A hand valve shuts off the compressed air of a training bench. It has to stand well above the deck, for its hose leaves downward. This part holds it.

Position, from a slot in the deck that runs left to right:
- The slot takes M6 nuts anywhere along its length.
- The valve's flat back is upright, 40 mm behind the slot's middle line. It is 40 mm wide and reaches from 110 to 175 mm above the deck.
- In that back are two M4 threads, 30 mm apart and 160 mm up.
- The air coupling points to the rear, 145 mm up. Plugging in a hose pushes it forward with up to 100 N.

The bench is moved now and then, so the slot's screws must stay easy to reach. Sixty are needed a year.

A foot on the deck and an upright behind it make an L, which one bend gives. I cut it from 5 mm sheet, 50 mm wide, and fold it. The sheet is 5052, for that bends to an inner radius of 7.5 mm without cracking, as hard 6061 might not.

The upright's rear face stands 40 mm behind the slot, and is 185 mm high to back the whole valve. Two 4.5 mm holes take its M4 screws from the front.

Both foot screws sit in the one slot, 28 mm apart, with 35 mm free before the upright for the key. The foot runs on 15 mm in front of them. When a hose is plugged in, the bracket wants to tip over that toe. The 14.5 N m then bend the foot across its two holes, where 36.8 mm of width is left: 14,500 / 153 = 95 MPa, about half the yield.

The part in FreeCAD (millimetres):

```python
"""Air bracket."""

import FreeCAD as App
import Part
from FreeCAD import Vector

CLEARANCE = {2: 2.4, 2.5: 2.9, 3: 3.4, 4: 4.5, 5: 5.5, 6: 6.6, 8: 9}
DOWN = Vector(0, 0, -1)
NORTH = Vector(0, 1, 0)


def clear(at, along, m, depth):
    lead = 0.6
    return Part.makeCylinder(CLEARANCE[m] / 2, depth + 2 * lead, at - along * lead, along)


def folded_side(points, t, radius):
    """The edge view of a folded strip whose outer face runs through points; the metal lies to their left."""
    start, corner, end = points
    a = (corner - start).normalize()
    b = (end - corner).normalize()
    outer = radius + t
    centre = corner + (b - a) * outer
    middle = (a - b).normalize()

    p1 = centre - b * outer
    p2 = centre + a * outer
    p3 = end - a * t
    p4 = centre + a * radius
    p5 = centre - b * radius
    p6 = start + b * t
    edges = [
        Part.LineSegment(start, p1).toShape(),
        Part.Arc(p1, centre + middle * outer, p2).toShape(),
        Part.LineSegment(p2, end).toShape(),
        Part.LineSegment(end, p3).toShape(),
        Part.LineSegment(p3, p4).toShape(),
        Part.Arc(p4, centre + middle * radius, p5).toShape(),
        Part.LineSegment(p5, p6).toShape(),
        Part.LineSegment(p6, start).toShape(),
    ]
    return Part.Face(Part.Wire(edges))


w = 50
height = 185
back = 35
toe = 15
t = 5
bend = 7.5
bolts = [(x, 0) for x in (-14, 14)]
screws = [(x, 160) for x in (-15, 15)]

holes = [clear(Vector(x, y, t), DOWN, 6, t) for x, y in bolts]
holes += [clear(Vector(x, back, z), NORTH, 4, t) for x, z in screws]

air_bracket_side = [
    Vector(-w / 2, -toe, 0),
    Vector(-w / 2, back + t, 0),
    Vector(-w / 2, back + t, height),
]
side = folded_side(air_bracket_side, t, bend)
bracket = side.extrude(Vector(w, 0, 0))
bracket = bracket.cut(holes)

result = bracket
Part.show(result)
```
